Two plastic gears of a micro servo turn on this fixed pin, at up to 3,500 rpm, greased and indoors. Heights are from the mouth of the blind seat in the plastic gear deck that grips its foot; the seat is 2.57 mm deep. A blind socket in the plastic cover steadies the top, from 6.68 to 7.78 mm. Both will be bored to suit the pin, but the gears can't take a bore of more than 0.9 mm. At stall the upper gear pushes sideways with 12.5 N at 2.8 mm and 29 N at 5.2 mm, both in the same direction; the lower gear's push is small. The shop cuts lengths to ±0.3 mm, and a pin must never prop the cover up. The servo needs one, so 200,000 a year.

Bending decides the diameter. Taken as a beam on a 6.68 mm span, the two forces make 41 N·mm near the upper load. At 0.8 mm the section modulus is 0.050 mm³ and the stress 0.8 GPa, which hardened 420 stainless stands. At 0.6 mm it would be 1.9 GPa. A 0.8 mm pin also leaves room for running play within the 0.9 mm bore limit.

It is a plain length of hardened wire, cut and ground, with no head or groove to make.

The length is 9.85 mm. Pressed in to height from the top, it ends 0.05 mm short of the socket's end and 0.45 mm above the seat's floor. Those gaps add up to 0.5 mm, which leaves the longest pin 0.2 mm of room. At 10.05 mm they would add up to only 0.3 mm: the longest pin would take up all of them, and where the seat or the socket is moulded a little shallow it would prop the cover up. The shortest, pressed in to the same height, still fills its socket and stands 1.82 mm deep in the seat. Chamfers of 0.1 mm at both ends start it in the seat, the gears and the cover.

The model, in FreeCAD:

```python
"""Long pin. Origin at its foot, 2.12 mm below the mouth of the seat; TURRET_TOP, TURRET_CEILING and PIN_FOOT are heights from the underside of the servo."""

import FreeCAD as App
import Part
from FreeCAD import Vector

WALL = 0.6
TURRET_TOP = 19.1
TURRET_CEILING = TURRET_TOP - WALL
PIN_A_D = 0.8
PIN_FOOT = 9.6  # 0.45 above the seat's floor, where the scatter of the cut length goes
PIN_CHAMFER = 0.1
PIN_SOCKET = 1
PIN_END_ROOM = 0.05
PIN_A_L = TURRET_CEILING + PIN_SOCKET - PIN_END_ROOM - PIN_FOOT
d = PIN_A_D
length = PIN_A_L

pin = Part.makeCylinder(d / 2, length, Vector(0, 0, 0))
pin = pin.makeChamfer(PIN_CHAMFER, [e for e in pin.Edges if isinstance(e.Curve, Part.Circle)])

result = pin
Part.show(result)
```
